- Seals the round cover over a robot's shoulder motor against dust and hose water.
- All diameters share the motor's axis.
- On one side is a milled iron face, 416 across, with an opening of about 342.
- On the other is the cover's faced aluminium rim, from 340 to 406.
- Eight M6 screws on a 384 circle pull the two together, the first 22.5° off the horizontal.
- Traces of gear oil may reach it.
- The cover comes off for motor service, so the part must be easy to lay in place.
- 300 a year, plus spares.

Both faces are flat and wide, so a flat ring does the job and no groove has to be cut in the casting. It runs from 360 to 404, inside the cover's edge and well clear of the opening, so it can't hang into the motor's room.

That makes a band 22 wide. The eight 6.6 holes leave 6.7 mm of rubber outside them and 8.7 inside, so the seal is unbroken on both sides of every screw. Screws put through the cover first can carry the ring while the cover goes on.

NBR stands oil and water. At 1.5 thick it is squeezed by a fifth, to 1.2, which takes up small unevenness between screws 147 mm apart.

A steel-rule die cuts ring and holes in one stroke, and the yearly number covers the cost of the die.

The model, in CadQuery:

```python
"""Motor 2 gasket."""

import math
import cadquery as cq

GASKET = 1.5
CLEAR = {3: 3.4, 4: 4.5, 5: 5.5, 6: 6.6, 8: 9, 10: 11, 12: 13.5, 14: 15.5, 16: 17.5, 24: 26}  # ISO 273 medium


class Ring:
    def __init__(self, circle, count, m):
        self.circle = circle
        self.count = count
        self.m = m


MOTOR_2_WELL = 340


def polar(r, angle, about=(0, 0)):
    return about[0] + r * math.cos(math.radians(angle)), about[1] + r * math.sin(math.radians(angle))


def around(ring, first=0.5, about=(0, 0), angle=0):
    """The places of a bolt ring; the first lies half a pitch off the x axis."""
    return [polar(ring.circle / 2, angle + (k + first) * 360 / ring.count, about) for k in range(ring.count)]


POT_2_BOLTS = Ring(MOTOR_2_WELL + 44, 8, 6)
outside = POT_2_BOLTS.circle + 20
bore = POT_2_BOLTS.circle - 24
bolts = POT_2_BOLTS

result = (
    cq.Workplane("XY")
    .circle(outside / 2)
    .circle(bore / 2)
    .pushPoints(around(bolts))
    .circle(CLEAR[bolts.m] / 2)
    .extrude(GASKET)
)
```
